The upper cover of a round robot vacuum cleaner takes hand pressure; in mm, x runs rearward and y right from its centre, z up from the floor. A 302 chassis meets it at z 23, by eight 2.9 screws at x/y -108/±57, 22/±86, 68/±118 and 120/±62, shoulders at z 56; ahead of x -2 a bumper of 152 inner radius moves back by 4. 50,000 a year must carry a lid (radius 126, cut at x -85, underside z 72, 3.5 pivots at x -96, y ±60, z 70, latch in an 8.2 square at x 83.5), a fascia screwed at -91/±37.5 and -89.5/±81.5, a 12×24 key at x -96.5 above a board at z 63, a lift-out bin (x -17 to 73, y ±69), a 48×20 switch panel 42° right of the rear, whose 40×20 frame sits in the wall, a blower outlet (y 24.5, z 46) and a receiver (y 0, z 59.5). The bin's hinges stand out to x -23.5 at y ±30, its latches to x 76.3 at y ±50. Under the cover are two wheel covers (highest at x 12, z 68.6, from y 103.5 to 126.3 on each side), two lift switches that it must keep on their pegs (x -31, y ±120, top at z 62.8), and the blower, whose duct meets the bin within y ±36 and below z 41, and whose motor reaches z 68.5 at x 111.

So many neighbours hang on this cover that one moulding should locate them all. I use ABS V0, since it encloses wiring, with 3 mm walls and 1.6 mm ribs, thin enough to limit sink marks on the outside.

Behind x 4 the wall comes down to the chassis at radius 151. In front it is only a skirt of radius 147 that ends at z 58, which leaves about 0.6 mm when the bumper is pushed fully back. A ring rises round the lid to z 75, with 0.5 mm of play at its foot. The deck inside it falls slightly toward the rear. To clear what lies below, it thins to about 2.1 mm over the wheel covers and 1.5 mm over the blower's motor, which leaves 0.4 and 0.5 mm of air; over the motor it is at its thinnest under a pressing hand.

The bin's well is part of the shell and gives the bin about 0.9 mm all round, with pockets for its hinges and latches. Eight bosses reach down to z 56 for the chassis screws. Eight slots of 17 × 2.4 mm let the air out. They and the receiver's window face straight back, so one slide forms them all.

The model, in FreeCAD:

```python
"""Top shell."""

import math
import FreeCAD as App
import Part
from FreeCAD import Vector

DRAFT = 1
RIB_DRAFT = 0.6
WALL, RIB = 3, 1.6  # chassis and shells
PILOT = 2.3
BOSS = 6.2
SMALL_PILOT, SMALL_CLEAR, SMALL_BOSS = 1.7, 2.4, 4.8  # for ST2.2 tapping screws
BOARD = 1.6
HEIGHT = 75
BODY_R = 151
LID_R = 126
LID_EDGE_X = -85
RING_R, BAND_R = 134, 141
DECK_Z, SHOULDER_Z = HEIGHT - WALL, 73.3
SEAM_X = 4  # where the rear shell begins
KEY_X, KEY_L, KEY_W = -96.5, 24, 12
PLATE_Z = 20
PLATE_TOP = PLATE_Z + WALL
FRONT_R, SKIRT_Z = 147, 58  # the top shell behind the bumper
TOWERS = [(x, s * y) for x, y in ((-108, 57), (22, 86), (68, 118), (120, 62)) for s in (-1, 1)]
TOWER_Z = 56
REAR_PANE_X = 149
REAR_PANE, REAR_PANE_Z = (18, 10.4), 59.5
PANEL_ANGLE = 42
PANEL_H = 20
WHEEL_R = 32.5
AXLE_X = 12
STAGES = [(0.5, 12, 46), (0.6, 12, 50), (0.8, 12, 43)]  # module, pinion, wheel: 57 to 1
GEAR_X = [sum(m * (a + b) / 2 for m, a, b in STAGES[:k]) for k in (1, 2, 3)]
ARM_L = GEAR_X[2]
PIVOT_Z = 39
ARM_TILT = math.degrees(math.asin((PIVOT_Z - WHEEL_R) / ARM_L))
PIVOT_X = AXLE_X - ARM_L * math.cos(math.radians(ARM_TILT))
WELL_Y = 105.5
ROOF_Z = 55
LIFT_SWITCH = (PIVOT_X + 12, 120.2)
BIN_X0 = -17
BIN_X1 = 73
BIN_Y = 69
BIN_TOP = 63
COVER_HINGE = (BIN_X0 - 3.7, BIN_TOP)
COVER_HINGE_Y = 30
CATCH_Y = 50
CATCH_Z = 53
FAN_X = 111
DUCT_Y = 36
VOLUTE_Z = 38
HINGE_X = -96
HINGE_Y = 60
HINGE_Z = DECK_Z - 2
HINGE_W = 20
FASCIA_SCREWS, FASCIA_BOSS_Z = [(x, s * y) for x, y in ((-91, 37.5), (-89.5, 81.5)) for s in (-1, 1)], DECK_Z - 6
LATCH_X = 83.5
LATCH_SEAT = DECK_Z - 2.2
LID_PUSH = 0.4
KEY_BOARD_Z = 61.4
KEY_SCREWS = [(KEY_X, -18), (KEY_X, 18)]


def rect(z, inset, x0, x1, y0, y1, r=0):
    """A wire at height z, drawn inside the given rectangle by the inset; r rounds its corners."""
    x0, x1, y0, y1 = x0 + inset, x1 - inset, y0 + inset, y1 - inset
    if not r:
        return Part.makePolygon([Vector(x0, y0, z), Vector(x1, y0, z), Vector(x1, y1, z), Vector(x0, y1, z), Vector(x0, y0, z)])
    r -= inset
    up = Vector(0, 0, 1)
    return Part.Wire([
        Part.makeLine(Vector(x0 + r, y0, z), Vector(x1 - r, y0, z)),
        Part.makeCircle(r, Vector(x1 - r, y0 + r, z), up, 270, 360),
        Part.makeLine(Vector(x1, y0 + r, z), Vector(x1, y1 - r, z)),
        Part.makeCircle(r, Vector(x1 - r, y1 - r, z), up, 0, 90),
        Part.makeLine(Vector(x1 - r, y1, z), Vector(x0 + r, y1, z)),
        Part.makeCircle(r, Vector(x0 + r, y1 - r, z), up, 90, 180),
        Part.makeLine(Vector(x0, y1 - r, z), Vector(x0, y0 + r, z)),
        Part.makeCircle(r, Vector(x0 + r, y0 + r, z), up, 180, 270),
    ])


def pad(length, width, x, y, r=0):
    """Plan of a rectangle about its centre."""
    return x - length / 2, x + length / 2, y - width / 2, y + width / 2, r


def outline(*corners):
    """A polygon in the XZ plane; a third number rounds that corner."""
    points = [Vector(c[0], 0, c[1]) for c in corners]
    stops = []
    for i, corner in enumerate(corners):
        p = points[i]
        if len(corner) == 2:
            stops.append((p, None, p))
            continue
        r = corner[2]
        a = (points[i - 1] - p).normalize()
        b = (points[(i + 1) % len(points)] - p).normalize()
        half = a.getAngle(b) / 2
        middle = p + (a + b).normalize() * (r / math.sin(half) - r)
        stops.append((p + a * (r / math.tan(half)), middle, p + b * (r / math.tan(half))))
    edges = []
    for (start, middle, end), following in zip(stops, stops[1:] + stops[:1]):
        if middle is not None:
            edges.append(Part.Arc(start, middle, end).toShape())
        edges.append(Part.makeLine(end, following[0]))
    return Part.Face(Part.Wire(edges))


def pull(plan, start, end, angle=DRAFT):
    """Extrudes a rectangle from one height to another; it narrows on the way by the draft angle."""
    inset = abs(end - start) * math.tan(math.radians(angle))
    return Part.makeLoft([rect(start, 0, *plan), rect(end, inset, *plan)], True, True)


def rib(plan, tip, root):
    """A rib that has its plan's size at the tip and grows toward its root."""
    return pull(plan, tip, root, -RIB_DRAFT)


def prism(plan, start, end):
    return Part.Face(rect(start, 0, *plan)).extrude(Vector(0, 0, end - start))


def discs(d, places, start, end, angle=0):
    """Round bosses or holes with diameter d at the start; they narrow on the way by the draft angle."""
    h, way = abs(end - start), Vector(0, 0, math.copysign(1, end - start))
    if not angle:
        return [Part.makeCylinder(d / 2, h, Vector(x, y, start), way) for x, y in places]
    r = d / 2 - h * math.tan(math.radians(angle))
    return [Part.makeCone(d / 2, r, h, Vector(x, y, start), way) for x, y in places]


def spin(section):
    """Revolves a section in (radius, height) about z."""
    return section.revolve(Vector(0, 0, 0), Vector(0, 0, 1), 360)


def across(section):
    """Extrudes a section in (x, height) over the whole width of the lid's ring."""
    return section.translated(Vector(0, -RING_R, 0)).extrude(Vector(0, 2 * RING_R, 0))


def both(*shapes):
    """Shapes on one side, and their mirror images on the other."""
    return list(shapes) + [s.mirror(Vector(0, 0, 0), Vector(0, 1, 0)) for s in shapes]


def bin_plan(grow):
    return BIN_X0 - grow, BIN_X1 + grow, -BIN_Y - grow, BIN_Y + grow, 5.5 + grow


def hinge_openings():
    plans = (
        (HINGE_X - 6, HINGE_X + 8, HINGE_Y - HINGE_W / 2 - 0.3, HINGE_Y + HINGE_W / 2 + 0.3),
        (HINGE_X + 7, HINGE_X + 29, HINGE_Y - HINGE_W / 2 - 2.5, HINGE_Y + HINGE_W / 2 + 2.5),
    )
    return both(*[pull(plan, DECK_Z, HINGE_Z - 5, RIB_DRAFT) for plan in plans])


def panel_notch():
    notch = pull((140, 160, -20.6, 20.6), PLATE_Z, PLATE_TOP + PANEL_H + 0.2, RIB_DRAFT)
    return notch.rotated(Vector(0, 0, 0), Vector(0, 0, 1), PANEL_ANGLE)


def vents():
    """Exhaust slots, seen from behind"""
    return [Part.makeBox(20, 17, 2.4, Vector(140, y - 8.5, z - 1.2)) for y in (16, 36) for z in range(36, 56, 5)]


def rear_pane(grow, start):
    pane = prism(pad(REAR_PANE[0] + 2 * grow, REAR_PANE[1] + 2 * grow, 0, REAR_PANE_Z, 2 + grow), start, 160)
    return pane.rotated(Vector(0, 0, 0), Vector(1, 1, 1), 120)  # x to y, y to z, z to x


def deck(x):
    """Height of the deck under the lid: it falls toward the rear, so that the lid can be pressed down."""
    return DECK_Z - 0.25 - (x - LID_EDGE_X) * math.tan(math.radians(LID_PUSH - 0.05))


def bin_pockets(grow):
    """Plans of the rooms for the hinges and the latches of the bin's cover, each with its floor."""
    hinge = (COVER_HINGE[0] - 5 - grow, BIN_X0, COVER_HINGE_Y - 5.5 - grow, COVER_HINGE_Y + 5.5 + grow, 0.5 + grow)
    latch = (BIN_X1, BIN_X1 + 5.8 + grow, CATCH_Y - 7.5 - grow, CATCH_Y + 7.5 + grow, 0.5 + grow)
    return (hinge, BIN_TOP - 7 - grow), (latch, CATCH_Z - 5 - grow)


def shell_room():
    """Section of the room inside the rear shell."""
    return outline((0, PLATE_Z), (BODY_R - WALL, PLATE_Z), (BODY_R - WALL - 0.9, DECK_Z - WALL, 6), (0, DECK_Z - WALL))


inner_z = DECK_Z - WALL

rear = spin(outline((0, PLATE_TOP), (BODY_R, PLATE_TOP), (BODY_R - 0.9, SHOULDER_Z, 8.5), (BAND_R + 0.4, SHOULDER_Z), (BAND_R, DECK_Z), (0, DECK_Z)))
rear = rear.cut(pull((-200, SEAM_X, -200, 200), HEIGHT, PLATE_Z, RIB_DRAFT))

room = spin(shell_room())
room = room.cut(pull((-200, SEAM_X + 2.6, -200, 200), HEIGHT, SKIRT_Z, RIB_DRAFT))
room = room.fuse(spin(outline((0, PLATE_Z), (FRONT_R - WALL + 0.7, PLATE_Z), (FRONT_R - WALL - 0.2, inner_z, 6), (0, inner_z)))).removeSplitter()

groove = spin(outline((LID_R + 2.4, inner_z), (RING_R - 2.5, inner_z), (RING_R - 3, inner_z + 2.6), (LID_R + 3, inner_z + 2.6)))

dip = across(outline((LID_EDGE_X - 0.6, deck(LID_EDGE_X - 0.6)), (RING_R, deck(RING_R)), (RING_R, HEIGHT), (LID_EDGE_X - 0.6, HEIGHT)))
dip = dip.common(Part.makeCylinder(LID_R + 0.5, HEIGHT - inner_z, Vector(0, 0, inner_z)))

lining = across(outline((-50, deck(-50) - WALL + 0.2), (RING_R, deck(RING_R) - WALL + 0.2), (RING_R, inner_z + 0.5), (-50, inner_z + 0.5)))
lining = lining.common(Part.makeCylinder(LID_R + 1.5, HEIGHT - SKIRT_Z, Vector(0, 0, SKIRT_Z)))
# clear of the fan's motor and the wheel covers
lining = lining.cut(discs(24, [(FAN_X, 0)], SKIRT_Z, HEIGHT) + both(prism((AXLE_X - 12, AXLE_X + 12, WELL_Y - 3, BODY_R), SKIRT_Z, HEIGHT)))

part = spin(outline((0, SKIRT_Z), (FRONT_R, SKIRT_Z), (FRONT_R - 0.25, DECK_Z, 8.5), (0, DECK_Z)))
part = part.fuse(rear).removeSplitter()
part = part.fuse(spin(outline((LID_R + 0.5, DECK_Z), (RING_R, DECK_Z), (RING_R - 1.5, HEIGHT, 2), (LID_R + 0.7, HEIGHT, 0.8)))).removeSplitter()  # raised ring
part = part.cut(room)
part = part.cut(groove)
part = part.fuse(lining).removeSplitter()
part = part.cut(dip)

# bin well, with pockets for the cover's hinges and latches, and notched for the fan's duct
part = part.fuse(pull((BIN_X0 - 3, BIN_X1 + 4, -BIN_Y - 4, BIN_Y + 4, 9), inner_z, PLATE_TOP + 0.2, RIB_DRAFT)).removeSplitter()
for plan, floor in bin_pockets(2):
    part = part.fuse(both(pull(plan, inner_z, floor, RIB_DRAFT))).removeSplitter()
part = part.cut(pull(bin_plan(1), DECK_Z, PLATE_Z, RIB_DRAFT))
for plan, floor in bin_pockets(0):
    part = part.cut(both(pull(plan, DECK_Z, floor, RIB_DRAFT)))
part = part.cut(pull((BIN_X1 - 3, BIN_X1 + 8, -DUCT_Y - 1.5, DUCT_Y + 1.5), PLATE_Z, VOLUTE_Z + 4))

# ribs and bosses
part = part.fuse(both(*[rib((x - RIB / 2, x + RIB / 2, BIN_Y + 2, y), inner_z - 4, inner_z + 1) for x, y in ((-14, 101), (46, 101), (68, 105))])).removeSplitter()
part = part.fuse(both(
    rib((-80, BIN_X0 - 2, 19, 19 + RIB), inner_z - 4, inner_z + 1),
    rib((BIN_X1 + 2, 109, 62 - RIB / 2, 62 + RIB / 2), inner_z - 4, inner_z + 1),
)).removeSplitter()
part = part.fuse(both(rib((-60 - RIB / 2, -60 + RIB / 2, 20, 101), inner_z - 4, inner_z + 1))).removeSplitter()
part = part.fuse(rib((92 - RIB / 2, 92 + RIB / 2, -62, 62), inner_z - 4, inner_z + 1)).removeSplitter()
part = part.fuse(discs(3, [(LIFT_SWITCH[0] - 0.5, s * LIFT_SWITCH[1]) for s in (-1, 1)], ROOF_Z + 8, inner_z + 1, -RIB_DRAFT)).removeSplitter()  # keep the lift switches on their pegs
part = part.fuse(discs(8, FASCIA_SCREWS, FASCIA_BOSS_Z - 2, inner_z + 1, -RIB_DRAFT)).removeSplitter()
part = part.cut(discs(SMALL_BOSS + 0.6, FASCIA_SCREWS, DECK_Z, FASCIA_BOSS_Z, RIB_DRAFT))
part = part.cut(discs(SMALL_CLEAR, FASCIA_SCREWS, FASCIA_BOSS_Z - 2, FASCIA_BOSS_Z))
part = part.fuse(discs(BOSS, TOWERS, TOWER_Z, inner_z + 1, -RIB_DRAFT)).removeSplitter()
part = part.cut(discs(PILOT + 0.1, TOWERS, TOWER_Z, inner_z, RIB_DRAFT))
part = part.fuse(discs(SMALL_BOSS, KEY_SCREWS, KEY_BOARD_Z + BOARD, inner_z + 1, -RIB_DRAFT)).removeSplitter()
part = part.cut(discs(SMALL_PILOT, KEY_SCREWS, KEY_BOARD_Z, inner_z + 0.5))

# hinge pockets, key opening, seat of the lid's latch
part = part.fuse(both(pull(pad(8, HINGE_W + 13, HINGE_X, HINGE_Y, 1), inner_z + 1, HINGE_Z - 4))).removeSplitter()
pin_y, pin_l = HINGE_Y - HINGE_W / 2 - 4.3, HINGE_W + 8.6
part = part.cut(both(prism((HINGE_X - 2, HINGE_X + 2, pin_y, pin_y + pin_l), HINGE_Z, HEIGHT)))
part = part.cut(both(Part.makeCylinder(2, pin_l, Vector(HINGE_X, pin_y, HINGE_Z), Vector(0, 1, 0))))
part = part.cut(hinge_openings())
part = part.cut(prism(pad(KEY_W + 3, KEY_L + 3, KEY_X, 0, 7), inner_z - 1, HEIGHT))
part = part.cut(prism(pad(11.4, 11.4, LATCH_X, 0, 1), DECK_Z, LATCH_SEAT))
part = part.cut(prism(pad(8.2, 8.2, LATCH_X, 0), LATCH_SEAT, inner_z - 2))

# side panel's notch, exhaust slots and the rear receiver's window
part = part.cut(panel_notch())
part = part.cut(vents() + [rear_pane(-1.2, 140)])
part = part.cut(rear_pane(0.1, REAR_PANE_X))

result = part.removeSplitter()
Part.show(result)
```
